This piece is the plinth under a purifier's filter. It supports the lifting gear and two outer shells. Heights are from the floor, plan sizes from the machine's axis.

- Below: a deck at z = 300 with M4 threads at radius 72 and 186 on the diagonals. A trim ring covers everything beyond radius 198.5 up to z = 324.
- Shells, about 1.5 kg each, stand at z = 359.5, radius 222 to 228.
- A lifting ring, 90.7 mm inner radius, turns 50° about the axis and needs end stops. Its foot has a notch for them, 3.3 mm high, which spans 26° to each side of the front when the table is raised. To lower the table, the ring's front turns toward +x.
- A table slides 6 mm up and down on four guides at radius 60, front, rear and sides. Its sleeves' bores taper from 16.8 mm at the mouth, at z = 346 when raised, to 16.3 mm at the top.
- Passing through: 16 mm hexagon posts at (±171, ±80), a cable at (178, 52), and driver access at (±150, ±80).
- Fuses beneath, behind y = 104, must be reachable; a lid screws down at (±96, 130).

Allow 120 N on the lifting gear. Annual quantity: 1,000.

So many guides, stops and openings on one round base call for a moulding. It is a drafted ABS pan with walls of about 3 mm, and the tool opens straight.

The pan's floor lies at 327.3 mm, just over the trim ring. Its wall rises to a flange at 359.5 mm that reaches radius 228, where the shells stand. Eight wells go down to the deck. Four of them, at radius 72, support the middle near the lifting gear's load.

A low rib of 90.35 mm radius centres the lifting ring with 0.35 mm of play. One small block beside it works as the stop for both ends of the swing. Four hollow pins, 16 mm across at the tip, guide the table. Their 11.5 mm cores keep the plastic thin and limit sink marks.

The posts pass through 20 mm holes, so the tower's weight never rests on the plastic. An opening behind y = 104 bares the fuses, with two small bosses for the lid's screws.

CAD program (build123d, mm):

```python
"""Filter seat. The dark plinth, on whose rim the shells stand. Inside it is a pan for the filter lift"""

import math
from build123d import *

WALL = 3
SEAM = 0.3
SMALL_BOSS_D, SMALL_PILOT_D = 6, 2.3  # for 2.9 tapping screws
WELL_D = 11
WIDE_CLEAR = 5  # for M4 screws far apart in a moulding
PLATE_T = 4
RING_TOP_Z = 324
PLINTH_R, SEAT_RIM_R, SEAT_RIM_Z, PAN_Z = 203, 228, 359.5, RING_TOP_Z + SEAM + WALL
TOP_Z = 296
TOP_TOP = TOP_Z + PLATE_T
POST_AF = 16
CABLE_HOLE_D = 25
ACCESS_D = 16
FUSE_X = 88
FUSE_Y = 104
FUSE_R = 186
CAM_R = 92
CAM_SWING = 50
GUIDE_R = 60
GUIDE_D = 16
GUIDE_BORE = 11.5
GUIDE_Z = 360


def polar(r, az):
    return r * math.sin(math.radians(az)), -r * math.cos(math.radians(az))


def around(r, azimuths):
    return [polar(r, az) for az in azimuths]


def pair(x, y):
    return [(x, y), (-x, y)]


def four(x, y, cx=0, cy=0):
    return [(cx + i * x, cy + j * y) for j in (-1, 1) for i in (1, -1)]


DIAGONALS = (45, 135, 225, 315)
UPPER_POSTS = four(150, 80)
TOWER_POSTS = four(171, 80)
SEAT_WELLS = around(72, DIAGONALS) + around(186, DIAGONALS)
GUIDES = around(GUIDE_R, (0, 90, 180, 270))
LID_SCREWS = pair(FUSE_X + 8, 130)
TRUNK = (178, 52)


def outline(points, plane=Plane.XY):
    """A face through the points; a third value rounds that corner."""
    face = Face(Wire.make_polygon([p[:2] for p in points]))
    for x, y, *radius in points:
        if radius:
            face = face.fillet_2d(radius[0], [face.vertices().sort_by_distance((x, y, 0))[0]])
    return plane * (face if face.normal_at().Z > 0 else -face)


def turned(profile, az0=None, az1=None):
    """The profile revolved about z, all round or from one azimuth to another."""
    section = outline(profile, Plane.XZ)
    if az0 is None:
        return Solid.revolve(section, 360, Axis.Z)
    return Solid.revolve(section.rotate(Axis.Z, az0 - 90), az1 - az0, Axis.Z)


def pillar(d, root, tip, draft=0.6):
    """A round boss from one point to another, d across at its tip."""
    way = Vector(tip) - Vector(root)
    if not draft:
        return Solid.make_cylinder(d / 2, way.length, Plane(root, z_dir=way))
    return Solid.make_cone(d / 2 + way.length * math.tan(math.radians(draft)), d / 2, way.length, Plane(root, z_dir=way))


def pillars(d, spots, root, tip, draft=0.6):
    return [pillar(d, (x, y, root), (x, y, tip), draft) for x, y in spots]


def bores(d, spots, z0, z1):
    return pillars(d, spots, z0, z1, 0)


def wells(spots, root, tip, inside=False):
    """Screw wells that stand on a wall at root and seat at tip; with inside, the room for the driver."""
    way = math.copysign(1, tip - root)
    if inside:
        return pillars(WELL_D, spots, root - way, tip - way * WALL, 1.5)
    return pillars(WELL_D + 5, spots, root + way, tip, 1.5)


FAR = 300
SEAT_ROOM = [(0, PAN_Z), (PLINTH_R - 2.8, PAN_Z, 2), (PLINTH_R - 2.4, SEAT_RIM_Z), (SEAT_RIM_R, SEAT_RIM_Z)]


def fuse_opening(lap=0, ear=0):
    with BuildSketch() as sketch:
        Circle(FUSE_R + lap)
        with Locations((0, FUSE_Y - lap)):
            Rectangle(2 * (FUSE_X + ear), FAR, align=(Align.CENTER, Align.MIN), mode=Mode.INTERSECT)
        fillet(sketch.vertices(), 6)
    return sketch.sketch.face()


def ring(d0, d1, z0, z1):
    with BuildPart() as part:
        with BuildSketch(Plane.XY.offset(z0)):
            Circle(d1 / 2)
            Circle(d0 / 2, mode=Mode.SUBTRACT)
        extrude(amount=z1 - z0)
    return part.part


under, foot, race, stop = SEAT_RIM_Z - WALL, PAN_Z - WALL, CAM_R - WALL / 2 - 0.15, CAM_SWING / 2
with BuildPart() as part:
    add(turned(SEAT_ROOM + [(SEAT_RIM_R - 0.1, under), (PLINTH_R + 0.4, under), (PLINTH_R, foot, 2), (0, foot)]))
    add([ring(2 * race - 4, 2 * race, PAN_Z, PAN_Z + WALL), turned([(race - 1, PAN_Z), (race + 9, PAN_Z), (race + 9, PAN_Z + WALL), (race - 1, PAN_Z + WALL)], stop - 1, stop + 1)])
    add(wells(SEAT_WELLS, PAN_Z, TOP_TOP) + pillars(GUIDE_D, GUIDES, PAN_Z - 1, GUIDE_Z) + pillars(SMALL_BOSS_D, LID_SCREWS, foot + 1, foot - 7))
    add(wells(SEAT_WELLS, PAN_Z, TOP_TOP, True) + bores(WIDE_CLEAR, SEAT_WELLS, TOP_TOP, PAN_Z), mode=Mode.SUBTRACT)
    add(pillars(GUIDE_BORE, GUIDES, foot, GUIDE_Z - 2) + pillars(SMALL_PILOT_D - 0.1, LID_SCREWS, foot - 7, PAN_Z), mode=Mode.SUBTRACT)
    add(bores(POST_AF + 4, TOWER_POSTS, foot, PAN_Z) + bores(CABLE_HOLE_D - 4, [TRUNK], foot, PAN_Z), mode=Mode.SUBTRACT)
    add(bores(ACCESS_D, UPPER_POSTS, foot, PAN_Z), mode=Mode.SUBTRACT)  # for the four screws that hold the tower on the base
    extrude(Plane.XY.offset(foot) * fuse_opening(), amount=WALL, dir=(0, 0, 1), mode=Mode.SUBTRACT)

result = part.part
```
